Two rails, front and rear, run across a spray drone's landing frame and carry its tank.
- Datum: the rail's middle. The legs stand at ±210 mm.
- Leg fittings: a round spigot 14.6 mm across and 20 mm long enters each end and is glued in. Their shoulders are at ±188 mm.
- Tank channels hang at ±70 mm, each on an M4 stud coming up from below through a seat shaped to an 18 mm tube.
- A bought steel sleeve, 6 mm outside, 4.3 bore and 16 long, is at hand for each stud, with a lock nut on top.
- Load: 82 N down at each stud in a 3 g landing with a full tank.
- Spray and washing.
- 400 a year.

The rail is a short beam, and its neighbours already ask for 18 mm round tube with a 15 mm bore. I saw it from 18 × 1.5 mm 6061-T6, 376 mm long, shoulder to shoulder. The bore leaves 0.2 mm round the spigots for glue.

With 82 N at 118 mm from each end, the bending moment is 9.7 N·m. At the drilled section, where top and bottom walls are both cut, that makes about 55 MPa.

A nut on top of a plain tube would squash it. So the lower wall has a 4.5 mm hole for the stud, and the upper wall a 6.1 mm hole. The sleeve drops through the upper one and stands on the inside of the lower wall. The nut then clamps that one wall to the seat, and the tube stays round. Anodising finishes it.

CAD program (CadQuery, mm):

```python
"""Cross rail, along z about its middle; +x is up."""

import cadquery as cq

LEG_X = 210
LEG_D = 18
LEG_WALL = 1.5
TEE_SHOULDER = 22
SLIDE_X = 70
CRUSH_SLEEVE = (4.3, 6, 16)  # bore, outside, length: a hanger's nut clamps one wall of its rail through it
CLEAR = {3: 3.4, 4: 4.5, 5: 5.5}

CROSS_L = 2 * (LEG_X - TEE_SHOULDER)


def rail(length, holes=()):
    """A frame tube along z, about its middle, drilled along x."""
    return (
        cq.Workplane("XY")
        .circle(LEG_D / 2)
        .circle(LEG_D / 2 - LEG_WALL)
        .extrude(length / 2, both=True)
        .copyWorkplane(cq.Workplane("YZ"))
        .pushPoints([(0, z) for z in holes])
        .circle(CLEAR[4] / 2)
        .extrude(LEG_D, combine="cut", both=True)
    )


sleeve_holes = (
    cq.Workplane("YZ")
    .pushPoints([(0, -SLIDE_X), (0, SLIDE_X)])
    .circle((CRUSH_SLEEVE[1] + 0.1) / 2)
    .extrude(LEG_D)
)

result = rail(CROSS_L, (-SLIDE_X, SLIDE_X)).cut(sleeve_holes)
```
